The portal of a foam-cutting machine stands on pairs of arms near the floor. This piece joins the tips of one pair and passes their load to a levelling foot.

Positions are measured along the piece from its middle:
- Two arms, each 100 mm wide and 100 mm high, butt square against one long side, with their axes at −205 and +205 mm. Undersides are level.
- A 3 mm deck sheet lies on top, level with the arms' top faces.
- A foot plate, 100 mm long, is welded underneath with its centre at +249 mm. Its levelling screw stands at +277 mm and is turned from above, so nothing may reach past +265 mm.
- A 3 mm plate is welded over each end.
- The foot pushes up with 4 kN if only half the portal's feet bear.
- Indoor use, 160 a year.

The arms and the deck sheet fix the height at 100 mm, so I take 100 x 100 x 4 square tube in S235, which welds to the arms without any preparation beyond a square saw cut.

At 510 mm long it ends flush with the arms' outer faces, at 255 mm. With the end plate that makes 258 mm, which leaves the levelling screw free.

The foot's screw stands 277 − 205 = 72 mm outside the nearer arm's axis. That bends the tube with 4,000 × 72 = 288 N m. On a section modulus of 45,300 mm³ this is 6 MPa, so the wall is chosen for easy welding and not for strength.

Once the end plates are on, the tube is closed. A 6.6 mm hole in the middle of the underside lets hot air out during welding.

The part in build123d (millimetres):

```python
"""Outrigger end."""

from build123d import *

RIGHT = (1, 0, 0)
BACK = (0, 1, 0)
UP = (0, 0, 1)
CUT = Mode.SUBTRACT
OUTRIGGER_TUBE = (100, 100, 4)
OUTRIGGER_XS = (1010, 1420)


def at(point, z=UP, x=None):
    """A place with its origin at the point and its z and x axes along these ways."""
    z = Vector(z).normalized()
    x = Vector(x) if x is not None else Vector(BACK if abs(z.X) > 0.6 else RIGHT)
    return Plane(point, x_dir=x - z * x.dot(z), z_dir=z).location


def boss(d, length, *points, way=UP, mode=Mode.ADD):
    with Locations(*[at(p, way) for p in points or [(0, 0, 0)]]):
        Cylinder(d / 2, length, align=(Align.CENTER, Align.CENTER, Align.MIN), mode=mode)


def drill(d, depth, points, way=UP):
    boss(d, depth, *points, way=way, mode=CUT)


def tube(section, length):
    """A hollow section along x, about the origin."""
    width, height, wall = section
    with BuildSketch(Plane.YZ) as outline:
        RectangleRounded(width, height, 2 * wall)
        RectangleRounded(width - 2 * wall, height - 2 * wall, wall, mode=CUT)
    extrude(outline.sketch, length / 2, both=True)


with BuildPart() as p:
    tube(OUTRIGGER_TUBE, OUTRIGGER_XS[1] - OUTRIGGER_XS[0] + OUTRIGGER_TUBE[0])
    drill(6.6, OUTRIGGER_TUBE[2], [(0, 0, -OUTRIGGER_TUBE[1] / 2)])

result = p.part
```
